- Upper half of the fixed carrying handle of a pool cleaner; 10,000 a year.
- Datum: the seam plane between the halves, the plane of the feet, and the centre line. The legs rise at 46° from the horizontal.
- Shell: two seats for the feet, from 115.6 to 155.8 mm off the centre line and 19.4 mm to each side of the seam. M6 bolts come up through them on the seam, 136 mm off the centre line, into loose nuts of 28 x 16 x 5 mm that lie across the seam.
- Cable grommet: outer flange 24 mm, neck 19 x 3.2 mm, inner flange 22 mm. Its seat is 76.9 mm up and 103.6 mm to one side, with its axis turned 26° outward.
- Behind that seat, a clamp sits on the 13 mm cable from 10.7 to 17.7 mm, with an ear 6 mm wide on its upper side. A steel washer, 24 mm across and 2.5 mm thick, lies between grommet and clamp. The clamp must not twist under 0.35 N m.
- Load: 220 N straight up at the grip. Outdoors, wet, in sun.

The handle lies in the sun and carries the whole lift, so it is ASA, moulded as an open half shell that closes on the lower half. Together they form a hollow arch 89 mm tall with a grip 30 mm deep and 38 mm thick.

The lift passes 45 mm ahead of the feet. That gives 220 x 45/2 = 5 N m at each foot, and about 1.4 MPa in the closed tube. The middle of the grip, taken as a plain beam across the 272 mm between the bolts, bears 220 x 272/4 = 15 N m, or 8 MPa at most. ASA yields at about 40 MPa, so a 2.6 mm wall is ample. The bolts see more: 5,000/19 + 79 = 342 N each. The foot's end wall is therefore 3.4 mm, and ribs form a pocket that holds the loose nut against it.

Five bosses take small screws from below, so none shows on top. A half-round notch with a flat seat grips the grommet. There the 2.6 mm wall alone would leave only about 1 to 2.5 mm in the 3.2 mm neck, and the grommet could slide along the cable's line. A rib therefore thickens the wall inward under the whole flange, to 3.2 mm at the seam and, with its draft, 3.3 mm at the top of the neck, which squeezes the rubber by 0.1 mm. It runs up to the roof, so that it leaves no undercut in the mould. The lower half holds the other half of the grommet, and its designer is asked for the same rib. A rib stands behind the cable's clamp, and a two-finned fork holds the clamp's ear so the cable can't twist.

The model, in CadQuery:

```python
"""Handle top. x (u in the comments) runs up the legs, with its zero 3 mm above the plane of the feet; y runs across from the centre line, and z up from the seam."""

import math
import cadquery as cq

FINE = 0.6  # degrees of draft on ribs, bosses and bores
PILOT_SMALL = 2.3  # for a 2.9 thread-forming screw
HANDLE_HALF = 19
HANDLE_WALL = 2.6
FOOT_U = -3
FOOT_WALL = 3.4
HANDLE_CENTRE_U = -60
HANDLE_OUTER = (146, 157)  # half axes of its outer and inner edge
HANDLE_INNER = (116, 119)
HANDLE_FULL = 3.5
HANDLE_SCREWS = [(u, s * y) for u, y in ((22, 129), (64, 82)) for s in (1, -1)] + [(71, 0)]
FOOT_Y = 136
FOOT_NUT = (28, 16, 5)  # a channel nut that lies across the seam
GROMMET_AT = (74.6, 104)  # u, y
GROMMET_TURN = 26
GROMMET_SEAT = (12.3, -0.8)  # radius and level of the flat under its flange
GROMMET_NECK = 3.2  # between its flanges, filled by the wall
CABLE_D = 13
CLAMP_AT = -18.5  # along the grommet's axis


def tan(degrees):
    return math.tan(math.radians(degrees))


def polar(r, degrees):
    return r * math.cos(math.radians(degrees)), r * math.sin(math.radians(degrees))


def peg(d, length, at, way=1):
    """A round boss or core pin, d across at its root, drawn up (1) or down (-1) from the point at."""
    return cq.Workplane(obj=cq.Solid.makeCone(d / 2, d / 2 - length * tan(FINE), length, cq.Vector(*at), cq.Vector(0, 0, way)))


def drafted(root, points, length, width, height):
    """Oblongs centred on points of the plane root, drawn up with draft."""
    return cq.Workplane(root).pushPoints(points).rect(length, width).extrude(height, taper=FINE)


def handle_edge(axes, angle):
    c, s = polar(1, angle)
    r = (abs(c) ** HANDLE_FULL + abs(s) ** HANDLE_FULL) ** (-1 / HANDLE_FULL)
    return HANDLE_CENTRE_U + axes[0] * r * c, axes[1] * r * s


def handle_section(outer, inner, wall):
    """Half a rounded square between two points of the seam."""
    a, b = cq.Vector(*outer), cq.Vector(*inner)
    middle, way, half = (a + b) * 0.5, (a - b).normalized(), (a - b).Length / 2 - wall
    high, floor = HANDLE_HALF - wall, -1 if wall else 0
    shape = [(1, 0), (0.975, 0.3), (0.93, 0.6), (0.86, 0.84), (0.7, 0.965), (0.38, 0.997), (0, 1)]
    points = [middle + way * (half * s) + cq.Vector(0, 0, floor + (high - floor) * t) for s, t in shape + [(-s, t) for s, t in shape[-2::-1]]]
    return cq.Wire.assembleEdges([cq.Edge.makeSpline(points, parameters=list(range(len(points)))), cq.Edge.makeLine(points[-1], points[0])])


def handle_body(wall=0):
    """The upper half of the handle, or with wall the room in it."""
    body = cq.Solid.makeLoft([handle_section(handle_edge(HANDLE_OUTER, 72.5 * k / 12), handle_edge(HANDLE_INNER, 67.5 * k / 12), wall) for k in range(-12, 13)])
    foot = cq.Plane((FOOT_U + FOOT_WALL * wall / HANDLE_WALL, 0, 0), (0, 1, 0), (1, 0, -tan(FINE)))
    return cq.Workplane(obj=body).intersect(cq.Workplane(foot).rect(400, 400).extrude(200))


def handle_room():
    """The room in the half, less its bosses and the ribs that trap the cable's clamp and a nut in each foot"""
    room = handle_body(HANDLE_WALL)
    for u, y in HANDLE_SCREWS:
        room = room.cut(peg(7.4, HANDLE_HALF, (u, y, HANDLE_HALF), -1).cut(peg(PILOT_SMALL + 0.2, HANDLE_HALF, (u, y, 0))))

    length, width, thick = FOOT_NUT
    for y in (FOOT_Y, -FOOT_Y):  # a pocket for the nut, rooted in both foot and roof: two sides, a back and a floor
        root = cq.Plane((FOOT_U + FOOT_WALL, y, HANDLE_HALF), (1, 0, 0), (0, 0, -1))
        for s in (1, -1):
            room = room.cut(drafted(root, [(thick / 2 + 0.3, s * (width / 2 + 1.2))], thick + 3.6, 2.2, HANDLE_HALF - 0.2))
            room = room.cut(drafted(root, [(thick + 1.3, s * (width / 2 - 1.2))], 2.2, 6, HANDLE_HALF - 0.2))
        room = room.cut(drafted(root, [(thick / 2 - 0.5, 0)], thick + 1, 1.8, HANDLE_HALF - length / 2 - 0.2))

    du, dy = polar(CLAMP_AT, GROMMET_TURN)
    root = cq.Plane((GROMMET_AT[0] + du, GROMMET_AT[1] + dy, HANDLE_HALF), (*polar(1, GROMMET_TURN), 0), (0, 0, -1))
    room = room.cut(drafted(root, [(-1.1, 0)], 1.8, 25, HANDLE_HALF - 0.2))
    neck = GROMMET_NECK + 0.2  # at the roof; the draft takes 0.2 off by the seam
    room = room.cut(drafted(root, [(GROMMET_SEAT[1] - CLAMP_AT - neck / 2, 0)], neck, 25, HANDLE_HALF - 0.2))  # thickens the wall that the grommet grips
    # a fork on the clamp's ear, so that the cable can't twist in the handle
    return room.cut(drafted(root, [(2.5, -3.9), (2.5, 3.9)], 7, 1.8, 12))


def turned(points, at):
    """The profile (r, z) turned about the x axis of the plane at."""
    return cq.Workplane(at).polyline([(z, r) for r, z in points]).close().revolve(360, (0, 0), (1, 0))


def handle_notches():
    """Half-round ways in the seam, for the foot bolts, the grommet and the cable."""
    r, seat = GROMMET_SEAT
    bolts = [turned([(0, -5), (3.3, -2), (3.3, 6), (0, 6)], cq.Plane((FOOT_U, y, 0), (1, 0, 0), (0, 0, 1))) for y in (FOOT_Y, -FOOT_Y)]
    along = cq.Plane((*GROMMET_AT, 0), (*polar(1, GROMMET_TURN), 0), (0, 0, 1))
    return [*bolts, turned([(0, 18), (r, 6), (r, seat), (9.5, seat), (9.5, -12), (CABLE_D / 2 + 0.1, -12), (CABLE_D / 2 + 0.1, -22), (CABLE_D / 2 + 1.5, -23), (CABLE_D / 2 + 1.5, -44), (0, -52)], along)]


r, seat = GROMMET_SEAT
grommet_plane = cq.Plane((*GROMMET_AT, 0), (0, 0, 1), (*polar(1, GROMMET_TURN), 0))
flat = (
    cq.Workplane(grommet_plane)
    .workplane(offset=seat - 1)
    .moveTo(0, -r)
    .threePointArc((r, 0), (0, r))
    .close()
    .extrude(1)
)

half = handle_body().union(flat).cut(handle_room())
for notch in handle_notches():
    half = half.cut(notch)

result = half
```
